Please design the slim lower end of a 5 to 50 µl air-displacement pipette. It holds the disposable tip and leads air between tip and cylinder. Measure from its lower end.

The tip's mouth is 5.2 mm, narrowing 0.07 mm per mm. It seats 7 deep on a cone 4.75 across the end, with the same taper over 10 mm. Two O-rings, 3.7 × 0.8, must seal before the tip wedges. An ejector sleeve of 5.7 mm bore surrounds the part from 8 mm up; it pushes the seated tip down 4.5 mm, which must free it.

The cylinder's lower face is at 77. Its hole is tapped M5 × 0.5 for 11.9 mm, then narrows to a 3.8 mm bore between 13.6 and 16 deep, sealed by a 2.5 × 0.8 O-ring.

Expect 30 N upward and 10 N sideways at the end, ethanol vapour, and steam at 121 °C. Keep the enclosed air small. Yearly need: 20,000.

The sleeve leaves 5.7 mm, so the shaft is 5.5 mm across. It is turned from drawn 6061-T6 tube, which saves drilling a 1.5 mm hole 92.6 mm long, and then anodised. That bore holds 1.77 × 92.6 = 164 µl of air; a wider one would add to the air that stretches as liquid is drawn.

The cone's two grooves are 0.62 deep and their roots follow the taper, so both O-rings stand 0.18 mm proud and are squeezed alike. They sit at 3.2 and 5.1 mm. After ejection the tip's mouth is at 2.5, below the lower ring's edge at 2.8, so the tip is free.

At the top, 10 mm of M5 × 0.5 thread draws the shoulder against the cylinder. A 3.7 mm nose carries the third O-ring, which at 4.1 mm across passes inside the 4.5 mm thread core.

Side load is worst at the 4.3 mm thread relief: 10 × 78 / 7.7 = 101 MPa, under half of yield.

The model, in build123d:

```python
"""Shaft."""

from build123d import *

UP = (Align.CENTER, Align.CENTER, Align.MIN)
CONE_D, CONE_TAPER, CONE_L = 4.75, 0.07, 10
SHAFT_D, SHAFT_L, AIR_D = 5.5, 77, 1.5
GROOVE_DEPTH = 0.62
GROOVE_W = 1.1
TIP_SEAL_Z = (3.2, 5.1)  # the ejector's end passes both
TIP_GROOVES = [(z, CONE_D + CONE_TAPER * z - 2 * GROOVE_DEPTH) for z in TIP_SEAL_Z]  # the roots follow the cone, so a tip squeezes both rings alike
STUB_D = 5
STUB_L = 15.6
STUB_RELIEF_D = 4.3
STUB_RELIEF_L = 1.1
STUB_THREAD_TOP = 11.1
SHAFT_SEAL, SHAFT_SEAL_Z, NOSE_D = (2.5, 0.8), 14.3, 3.7  # nose and ring pass clear inside the thread's core


def revolved(*outline):
    """The solid of an outline of (radius, z) about the axis."""
    with BuildPart() as solid:
        with BuildSketch(Plane.XZ):
            Polygon(*outline, align=None)
        revolve(axis=Axis.Z)
    return solid.part


def groove(z, width, root):
    """The ring that a groove from z up takes away."""
    return revolved((root / 2, z), (10, z), (10, z + width), (root / 2, z + width))


with BuildPart() as shaft:
    Cone(CONE_D / 2, (CONE_D + CONE_TAPER * CONE_L) / 2, CONE_L, align=UP)
    with Locations((0, 0, CONE_L)):
        Cylinder(SHAFT_D / 2, SHAFT_L - CONE_L, align=UP)
    with Locations((0, 0, SHAFT_L)):
        Cylinder(STUB_D / 2, STUB_THREAD_TOP, align=UP)
        Cylinder(NOSE_D / 2, STUB_L, align=UP)
    ends = shaft.edges().filter_by(GeomType.CIRCLE).sort_by(Axis.Z)
    chamfer([ends[0], ends[-1]], 0.3)
    for z, root in TIP_GROOVES:
        add(groove(z - GROOVE_W / 2, GROOVE_W, root), mode=Mode.SUBTRACT)
    add([groove(SHAFT_L, STUB_RELIEF_L, STUB_RELIEF_D), groove(SHAFT_L + SHAFT_SEAL_Z - GROOVE_W / 2, GROOVE_W, SHAFT_SEAL[0])], mode=Mode.SUBTRACT)
    Cylinder(AIR_D / 2, SHAFT_L + STUB_L, align=UP, mode=Mode.SUBTRACT)

result = shaft.part
```
